Moving cables wind round the pedestal of a robot's base and need a cover that keeps hands and swarf out. This is its rear half; a front half closes the circle. Heights count from the base's underside. The cover lies on a round rim of 258 mm radius, which has M6 threads at height 52, 70° to each side of straight back. The base's flange ends at 38. Above, a turning skirt of 270 mm inner radius hangs down to 300 and must not be touched. At the rear a cast pad, 206 wide at its foot and 180 high, comes through the cover. Its front face is 248 behind the base's axis, and its corners are rounded by 7. The cables swing out to 244. It must come off with the arm in place, once the skirt, which is in halves, and a box on the pad are unscrewed. 300 a year.

Nothing but its own weight loads this cover, so 2 mm S235 sheet is enough: cut flat by laser, rolled to 258 mm inside and painted. Bent round its rim it clears the cables by 14 mm.

It covers 179.5°, not a full half. The two joints with the front half are then about 2 mm wide, so with skirt and box away, either half can be drawn straight off without rubbing on the other.

The lower edge is at 39, just above the flange. The upper edge is at 330, 30 mm up inside the skirt, with 10 mm between them. That overlap shuts out falling swarf, and nothing touches when the arm turns.

The notch for the pad spans 24.5° to each side and reaches up to 182. It is 214 mm across, which, seen from behind, leaves 4 mm beside the pad's foot and 2 above it. But the notch's edges lie 237 mm behind the axis and the pad begins only at 248, so the bare notch would leave a slot of about 15 mm on each side, which lets in fingers and swarf. A 2 mm rubber strip along each side of the notch closes it. It is riveted on outside above the rim, glued on from there down to the flange, and reaches 35 mm into the notch, where it bends back along the pad's side. Toward its corners the notch's top edge also lies up to 11 mm in front of the pad, so a third such strip goes along the top, riveted on outside and reaching 15 mm down, where it bends back over the pad. Longer strips could be caught between the pad and its box, which meet 280 mm behind the axis. Ten 4.1 mm holes take the strips' 4 mm blind rivets, which are set after painting. Their tails stand in by about 5 mm, and still clear the cables by 9. Two 7 mm holes take the M6 screws, with some play for the rolled shape.

The part in CadQuery (millimetres):

```python
"""Drum rear."""

import math
import cadquery as cq

FLANGE_TOP = 38
DRUM_R, DRUM_TOP, DRUM_SCREW_Z, SHEET = 258, 330, 52, 2
COVER_SCREW_ANGLES, COVER_GAP = (-70, 70), 1  # degrees: the angles are for each half, the gap is the sum round the whole circle
COVER_HOLE = 7
BOX_PAD = (200, 180)
# Rubber strips, which are fitted after painting, close the notch against the pad. Their rivets by angle and height: three at each side, above the base's rim, and four along the top
RIVET_HOLE = 4.1
STRIP_RIVETS = [(side * 27, z) for side in (-1, 1) for z in (72, 121, 170)] + [(angle, BOX_PAD[1] + 12) for angle in (-21, -7, 7, 21)]
LOW = FLANGE_TOP + 1
NOTCH = (24.5, BOX_PAD[1] + 2)  # half its angle, and its top


def polar(radius, angle):
    return radius * math.cos(math.radians(angle)), radius * math.sin(math.radians(angle))


def radial(radius, angle, z):
    """The plane that touches an upright cylinder, with its own x level."""
    return cq.Plane((*polar(radius, angle), z), (*polar(1, angle + 90), 0), (*polar(1, angle), 0))


def rolled(half, inner, outer, low, high):
    """A part of a ring, centred on +x; half is half its angle."""
    return (
        cq.Workplane("XZ")
        .moveTo(inner, low)
        .rect(outer - inner, high - low, centered=False)
        .revolve(2 * half, (0, 0, 0), (0, 1, 0))
        .rotate((0, 0, 0), (0, 0, 1), -half)
    )


def drilled(diameter, angle, z):
    """The cutter for a radial hole through the sheet."""
    return cq.Workplane(radial(DRUM_R - SHEET, angle, z)).circle(diameter / 2).extrude(3 * SHEET)


cover = rolled(90 - COVER_GAP / 4, DRUM_R, DRUM_R + SHEET, LOW, DRUM_TOP)
cover = cover.cut(rolled(NOTCH[0], DRUM_R - SHEET, DRUM_R + 2 * SHEET, LOW - 1, NOTCH[1]))
for angle in COVER_SCREW_ANGLES:
    cover = cover.cut(drilled(COVER_HOLE, angle, DRUM_SCREW_Z))
for angle, z in STRIP_RIVETS:
    cover = cover.cut(drilled(RIVET_HOLE, angle, z))

result = cover
```
